A flat seal is wanted between the rear housing of a servo motor and its lid, to keep dust out at 0 to 40 °C ambient, with traces of grease about. The whole unit is rated IP40, which bars solids of 1 mm and more but not dust. Centre of the housing as datum:

- The housing is 55 square with 3 mm corners. Its opening is 51 wide and 38 high, corners 8.5, and holds wiring that must not be obstructed.
- The lid has a channel 0.8 deep and 51 high that runs right across its 55 width. Above and below it, the lid lands on bare metal, so the channel alone sets how far the seal is squeezed.
- Four M3 screws at ±21, ±21 pass through the seal.

The lid comes off for service and the seal should survive that. Yearly need: 1,500.

Nitrile stands grease and springs back after the lid has been off. A steel-rule die cuts it from sheet, which suits 1,500 a year and asks for one thickness.

That thickness is 1 mm. In a 0.8 channel it is squeezed by a fifth, and the lid's metal lands prevent any more.

Rubber keeps its volume, so it needs somewhere to go: a strip 6 wide and 1 thick spreads to 7.5 when squeezed to 0.8. The gasket is 50 high in the 51 channel, so 0.5 of that goes to the free room at each outer edge and the other 1 bulges into the window. Across, it runs the full 55.

The window copies the housing's opening, 51 × 38 with 8.5 corners, so nothing hangs over the wiring until the lid is screwed down. The bulge then reaches about 1 mm in from above and below, which leaves 36 of the 38 open. It lies in the lid's channel, in front of the wiring and not among it, and draws back when the lid comes off, so it obstructs nothing. As cut, the window leaves strips 6 wide above and below but only 2 at the sides. The 3.4 screw holes come within about 1 mm of the window's corners, the narrowest spot, so the sheet should be handled flat.

The part in FreeCAD (millimetres):

```python
"""Gasket."""

import FreeCAD as App
import Part
from FreeCAD import Vector

CLEAR = {2.5: 2.9, 3: 3.4, 4: 4.5, 5: 5.5, 6: 6.6}


def corners(x, y):
    return [(x, y), (-x, y), (-x, -y), (x, -y)]


MOTOR = 55
MOTOR_R = 3
LID_SCREWS = corners(21, 21)
GASKET_T = 1
GASKET_H = 50
CHAMBER = (51, 38, 8.5)


def rounded_box(length, width, radius, height):
    box = Part.makeBox(length, width, height, Vector(-length / 2, -width / 2, 0))
    upright = [e for e in box.Edges if e.BoundBox.ZLength > height / 2]
    return box.makeFillet(radius, upright)


def holes(places, d, start, end):
    return [Part.makeCylinder(d / 2, end - start, Vector(x, y, start)) for x, y in places]


gasket = rounded_box(MOTOR, GASKET_H, MOTOR_R, GASKET_T)
gasket = gasket.cut(rounded_box(*CHAMBER, GASKET_T))
gasket = gasket.cut(holes(LID_SCREWS, CLEAR[3], 0, GASKET_T))

result = gasket
Part.show(result)
```
